- Task: fill the nip between a driven tyre and the magnets passing under it, so that fingers cannot be drawn in.
- Datum: nip line, x toward the coming work; z up from the work's crown; y across. Millimetres.
- Tyre: 36 wide, radius 85 in the middle and 88.4 at its edges. Its axis is at x 0, z 84.5 at work, and can be set 5 lower or 20 higher.
- Support: a flat upright face at x 114, with screw holes for M6 at y 0, z 50 and 72.
- Side cheeks: flat plates against both sides, 3 clear of the tyre, each on two M6 screws at x 72 and 90, z 14.
- Magnets pass below z 0, wet with gritty coolant.
- The tyre may brush it lightly if misset.
- Annual need: 40.

The tyre may brush this piece if either is misset, so it should be softer than steel, yet hold threads and ignore coolant. Acetal does that, and a block milled from plate suits 40 a year.

The wedge is 42 mm wide, which puts the cheeks 3 mm from the 36 mm tyre. Its underside runs 2 mm above the crown.

The hollow has a radius of 89.5 mm about the tyre's lowest axis. There it clears the tyre's edges by about 1.1 mm. At working height the opening beside the axis, where a finger would enter, is 4.4 mm at the tyre's middle. With the tyre fully raised it grows to 6.6 mm.

The tip stops at x 51, where it is still 4 mm thick. Two M6 threads enter from the back and two from each side, all blind.

The part in build123d (millimetres):

```python
"""Nip wedge."""

import math
from build123d import *

WORK_RO = 50
WORK_RI = 40
WORK_Z = 798  # centre of both arcs
CROWN = WORK_Z + WORK_RO
RAIL_TOP = WORK_Z + WORK_RI
INNER_STOCK = 0.4
FEED_X = 410
FEED_R = 85
PINCH = 0.5  # so far is each tyre pressed onto the work
FEED_Z = (CROWN + FEED_R - PINCH, RAIL_TOP - INNER_STOCK - FEED_R + PINCH)
FEED_IN = 5
GATE_X = 525
GATE_FACE = -1
WEDGE_R, WEDGE_W, WEDGE_TIP, WEDGE_SCREWS_Z = 89.5, 42, 51, (50, 72)
WEDGE_BACK = GATE_X + GATE_FACE - FEED_X
CHEEK_SCREWS = [(72, 14), (90, 14)]
G18, G14, G38, G12 = 9.73, 13.16, 16.66, 20.96
PITCH = {4: 0.7, 5: 0.8, 6: 1, 8: 1.25, 10: 1.5, 12: 1.75, 16: 2, 20: 2.5, G18: 0.907, G14: 1.337, G38: 1.337, G12: 1.814}
ADD, CUT = Mode.ADD, Mode.SUBTRACT
RIGHT = (1, 0, 0)
REAR = (0, 1, 0)
UP = (0, 0, 1)
CENTRE = [(0, 0)]


def ends(span):
    return sorted(span) if isinstance(span, (tuple, list)) else (-span / 2, span / 2)


def across(axis, level):
    """The plane across an axis at that level, and the way of the axis."""
    return {"x": (Plane.YZ.offset(level), RIGHT), "y": (Plane.XZ.offset(-level), REAR), "z": (Plane.XY.offset(level), UP)}[axis]


def pull(sketch, axis, span, mode=ADD):
    low, high = ends(span)
    plane, way = across(axis, low)
    add(extrude(plane * sketch, high - low, dir=way, mode=Mode.PRIVATE), mode=mode)


def block(x, y, z, mode=ADD):
    spans = [ends(s) for s in (x, y, z)]
    with Locations(tuple(low for low, _ in spans)):
        Box(*(high - low for low, high in spans), align=Align.MIN, mode=mode)


def rounds(axis, d, span, at=CENTRE, mode=ADD):
    with BuildSketch(mode=Mode.PRIVATE) as sketch, Locations(*at):
        Circle(d / 2)
    pull(sketch.sketch, axis, span, mode)


def holes(axis, d, span, at=CENTRE):
    rounds(axis, d, span, at, CUT)


def tapped(axis, m, face, depth, at=CENTRE):
    """Blind threads from a face; a negative depth runs against the axis. The drill goes three pitches further."""
    holes(axis, m, (face, face + depth), at)
    holes(axis, round(m - PITCH[m], 1), (face, face + depth + math.copysign(3 * PITCH[m], depth)), at)


axis = FEED_Z[0] - CROWN
with BuildPart() as part:
    block((WEDGE_TIP, WEDGE_BACK), WEDGE_W, (2, axis))
    holes("y", 2 * WEDGE_R, WEDGE_W, [(0, axis - FEED_IN)])
    tapped("x", 6, WEDGE_BACK, -18, [(0, z) for z in WEDGE_SCREWS_Z])
    for side in (-1, 1):
        tapped("y", 6, side * WEDGE_W / 2, -side * 14, CHEEK_SCREWS)

result = part.part
```
